Two joints on a servo motor's power connector need a seal against coolant spray and oily chips: housing to connector block, and block to receptacle. Both have flat faces about 39 mm square with 4.5 mm corner radii. Measured from the centre of the square, four M3 screws pass on a 30 mm square, and a round metal land 32.7 mm across stands in the middle. The lands touch metal to metal for earthing and hold the faces 0.8 mm apart. One design should serve both joints, which makes 40,000 pieces a year.

The lands fix the gap at 0.8 mm, so the gasket's free thickness sets the squeeze. A 1 mm sheet is pressed by 20%, and the screws can't crush it further. NBR stands up to cutting oil and coolant.

The 33 mm opening clears the land by 0.15 mm all round, so rubber doesn't get under the earthing contact. That leaves a sealing strip about 3 mm wide at the middle of each side, and also 3 mm between the opening and each 3.4 mm screw hole. The outline follows the 39 mm faces. The piece is flat with plain round holes, so a steel-rule die cuts it from sheet in one stroke, with no mould to pay for.

CAD program (FreeCAD, mm):

```python
"""Power gasket."""

import FreeCAD as App
import Part
from FreeCAD import Vector

CLEAR = {3: 3.4, 4: 4.5, 5: 5.5}
BLOCK = 39
BLOCK_PITCH = 30
GASKET_T = 1
BOND_D = 33


def square_of(pitch):
    return [(x * pitch / 2, y * pitch / 2) for x, y in ((-1, -1), (1, -1), (1, 1), (-1, 1))]


POWER_GASKET = (BLOCK, BLOCK_PITCH, BOND_D)  # side, screw pitch, opening


def make_gasket(side, pitch, opening):
    plate = Part.makeBox(side, side, GASKET_T, Vector(-side / 2, -side / 2, 0))
    corners = [e for e in plate.Edges if e.BoundBox.ZLength > GASKET_T / 2]
    plate = plate.makeFillet((side - pitch) / 2, corners)
    holes = [Part.makeCylinder(opening / 2, GASKET_T)]
    for x, y in square_of(pitch):
        holes.append(Part.makeCylinder(CLEAR[3] / 2, GASKET_T, Vector(x, y, 0)))
    return plate.cut(holes)


gasket = make_gasket(*POWER_GASKET)

result = gasket
Part.show(result)
```
